Needed: 40,000 a year of a clear cover over the digits and name label of a pipette. Sizes in mm from the handle's axis and foot.
1. The seat in the handle is 10 wide, from height 24.5 to 81.5, with its flat back 10.6 in front of the axis. The handle's surface there is 12.6 to 13.2 in front of the axis. Seen from the front, it is round on the left, and on the right an ellipse that reaches 17.5 to 18.7 from the axis. The cover ends flush with it.
2. Below the seat is a sill. Behind it, from 9.8 to 8.4 in front of the axis, a groove 4.1 wide is open. Above the sill the seat's back has an opening 8 wide, up to height 52.
3. At the top a pocket 5.2 wide leads up into a cap that is fitted later, with an inner radius of 11.3.
4. Digits are read from height 30 to 52, on drums with a radius of 8.5.
5. The label, 8 × 25 × 0.2, lies on a bed centred at height 66, 11.35 in front of the axis and turned 10°, its right edge forward. It slides out sideways to the right by thumb, but not by itself. The bed has two dimples 14 apart, one above the other and 0.25 deep.
6. Steam at 121 °C; no glue.

Clear and steam-proof at 121 °C rules out acrylic, which softens near 100 °C, so the window is PSU from a polished mould. The mould opens front to back, and straight sides would drag on its polish, so all walls that run that way have 0.5° of draft. It is taken off the window, whose sides lose up to 0.02 mm each toward the front. The closed edge of the label's slot opens toward the back by 0.5° too: square to the turned bed, it would make an undercut of 0.06 mm.

It is held without glue at both ends. A hook reaches 1 mm down behind the sill, and a tongue rises 2 mm above the seat, where the cap traps it. The body is 9.9 mm wide in the 10 mm seat, and its front follows the handle's curve.

The label's slot leaves 0.3 mm above the bed for the 0.2 mm film. Two small pips hang to within 0.05 mm of the bed, over the dimples, so they press the film down by 0.15 mm and keep it from sliding out alone. The slot is open at one side, and a notch in its edge lets the thumb reach the film. Over the digits the window has no slot, notch or pip. Its curved front and flat back still make a weak lens: the digits, 2.1 mm behind it, look about 20% wider on the left and 10% wider on the right, but no taller.

CAD program (FreeCAD, mm):

```python
"""Window."""

import math
import FreeCAD as App
import Part
from FreeCAD import Vector

PLAY = 0.1
DRAFT = math.tan(math.radians(0.5))  # the mould opens front to back
SEAM_H = 81.5
GRIP = [(0, 11.2, 16.5), (9.5, 11.9, 16.9), (24, 12.6, 17.5), (38, 13, 18), (53, 13.2, 18.4), (68, 13.2, 18.7)]  # height, radius, reach to +x
WINDOW_W = 10
WINDOW_H = 24.5
WINDOW_Y = -10.6
TAG_W, TAG_LENGTH, TAG_T, TAG_H, TAG_EDGE_X = 8, 25, 0.2, 66, 3.25
TAG_Y = -11.35
TAG_TILT = 10
TAG_PIP = 0.25
PIP_PITCH = 14
TAG_PLANE = App.Placement(
    Vector(0, TAG_Y, TAG_H),
    App.Rotation(Vector(0, 0, 1), -TAG_TILT) * App.Rotation(Vector(1, 0, 0), 90),
)


def block(x0, x1, y0, y1, z0, z1):
    """A box between two corners."""
    return Part.makeBox(abs(x1 - x0), abs(y1 - y0), abs(z1 - z0), Vector(min(x0, x1), min(y0, y1), min(z0, z1)))


def drafted(x0, x1, y0, y1, z0, z1, way=-1):
    """A box with draft: full size at y0 and narrower toward y1, or wider with way 1."""
    (front, f), (back, b) = sorted([(y0, 0), (y1, way * DRAFT * abs(y1 - y0))])
    return Part.makeWedge(x0 - f, front, z0 - f, z0 - b, x0 - b, x1 + f, back, z1 + f, z1 + b, x1 + b)


def egg(h, belly, back, half):
    """The handle's section: two half ellipses that reach belly to -x and back to +x."""
    turns = [k * math.pi / 12 for k in range(24)]
    points = [Vector(math.cos(t) * (back if math.cos(t) > 0 else belly), half * math.sin(t), h) for t in turns]
    curve = Part.BSplineCurve()
    curve.interpolate(Points=points, PeriodicFlag=True, Parameters=[float(k) for k in range(25)])
    return curve.toShape()


def grip(rows, wall=0):
    """The handle's form through rows, less a wall."""
    sections = [Part.Wire([egg(h, r - wall, reach - wall, r - wall)]) for h, r, reach in rows]
    return Part.makeLoft(sections, True, False, False, 8)


def shell_form():
    return grip(GRIP + [(SEAM_H, *GRIP[-1][1:])])


def tag_slot():
    """The slanted slot in which the tag slides out sideways. Its closed edge and ends open toward the back."""
    half = TAG_LENGTH / 2 + PLAY
    edge = TAG_PLANE.multVec(Vector(-TAG_W / 2 - PLAY, 0, TAG_T + PLAY)).x
    slanted = block(-TAG_W, TAG_W, -TAG_LENGTH, TAG_LENGTH, -3, TAG_T + PLAY).transformed(TAG_PLANE.toMatrix())
    return drafted(edge, TAG_W, WINDOW_Y - 2, WINDOW_Y + 1, TAG_H - half, TAG_H + half, 1).common(slanted)


half = WINDOW_W / 2 - PLAY / 2

# the mouth of the tag holder, with its thumb notch
reach = (TAG_LENGTH + 1.5) / 2
mouth = drafted(TAG_EDGE_X, TAG_EDGE_X + 3, WINDOW_Y, WINDOW_Y - 4, TAG_H - reach, TAG_H + reach, 1)
notch = Part.makeCone(1.5, 1.5 + 4 * DRAFT, 4, Vector(TAG_EDGE_X, WINDOW_Y, TAG_H), Vector(0, -1, 0))

# narrower toward the front, for the front half of the mould reaches past the body to hook and tongue
window = drafted(-half, half, WINDOW_Y, -15, WINDOW_H + PLAY / 2, SEAM_H - PLAY / 2)
window = window.common(shell_form())
window = window.cut(mouth).cut(notch).cut(tag_slot())

# Tongue behind the cap, hook behind the shell, and two pips that press the tag into the dimples of its bed
tongue = drafted(-2.5, 2.5, WINDOW_Y - 0.35, WINDOW_Y + 0.9, SEAM_H - 2.4, SEAM_H + 2)
sill_room = drafted(-3, 3, WINDOW_Y, -9.75, WINDOW_H - 3, WINDOW_H + PLAY / 2)
hook = drafted(-1.9, 1.9, WINDOW_Y, -8.7, WINDOW_H - 1, WINDOW_H + 1.3).cut(sill_room)
pips = [
    Part.makeCone(0.4, 1.2, TAG_PIP + PLAY, Vector(0, y, TAG_T + PLAY - TAG_PIP)).transformed(TAG_PLANE.toMatrix())
    for y in (-PIP_PITCH / 2, PIP_PITCH / 2)
]
window = window.multiFuse([tongue, hook] + pips).removeSplitter()

result = window
Part.show(result)
```
